- Function: hold a rubber sealing lip stiff and central in the mouth of a bearing's outer ring, for the bearing's life.
- Datum: the ring's flat shoulder, which starts at 52 mm diameter; heights run outward from it.
- Above the shoulder the ring has a groove of 56 mm diameter, 1.7 mm wide, with 0.5 mm corner radii. Beyond that its mouth narrows to 55 mm.
- The lip is bonded on and reaches in to a shaft land of 40.5 mm. It needs about 3 mm of free rubber to flex.
- A cage turns 0.8 mm below the datum, and a disc turns 2.5 mm above it.
- Regreasing pushes outward at about 0.7 bar, some 80 N over the whole seal.
- It must be fitted from outside, after the balls.
- Quantity: 400,000 a year.

The part has to pass a 55 mm mouth and then hold in a 56 mm groove, so it must grow after it is in. Soft DC01 strip, 0.4 mm thick, allows that. A washer is blanked and its rim drawn upright to 54.9 mm. Once it lies on the shoulder, a cone flares the rim to 60° from the flat.

The flared edge reaches 55.9 mm, about 0.45 mm a side behind the mouth. It bears in the groove's rounded corner and wedges the washer down. The flat runs out to 53.3 mm, so a ring 0.65 mm wide rests on the shoulder. The flared rim stands 1.66 mm high and stays inside the 1.7 mm groove.

The 46.5 mm bore leaves 3 mm of free rubber down to the land. The steel is phosphated so that the rubber's bonding agent holds.

The part in build123d (millimetres):

```python
"""Seal carrier. A washer whose upright rim is flared into the outer ring's groove, where it wedges the washer on the shoulder."""

from build123d import *

CARRIER_ID, CARRIER_OD, CARRIER_T = 46.5, 54.9, 0.4  # as it enters the ring's mouth
RIM_L, RIM_BEND, RIM_FLARE = 1.85, 0.6, 60  # along the middle of the carrier's strip
rim_angle = RIM_FLARE

with BuildPart() as carrier:
    with BuildSketch(Plane.XZ):
        with BuildLine():
            flat = Line((CARRIER_ID / 2, CARRIER_T / 2), ((CARRIER_OD - CARRIER_T) / 2 - RIM_BEND, CARRIER_T / 2))
            bend = JernArc(flat @ 1, flat % 1, RIM_BEND, rim_angle)
            PolarLine(bend @ 1, RIM_L - bend.length, rim_angle)
        trace(line_width=CARRIER_T)
    revolve()

result = carrier.part
```
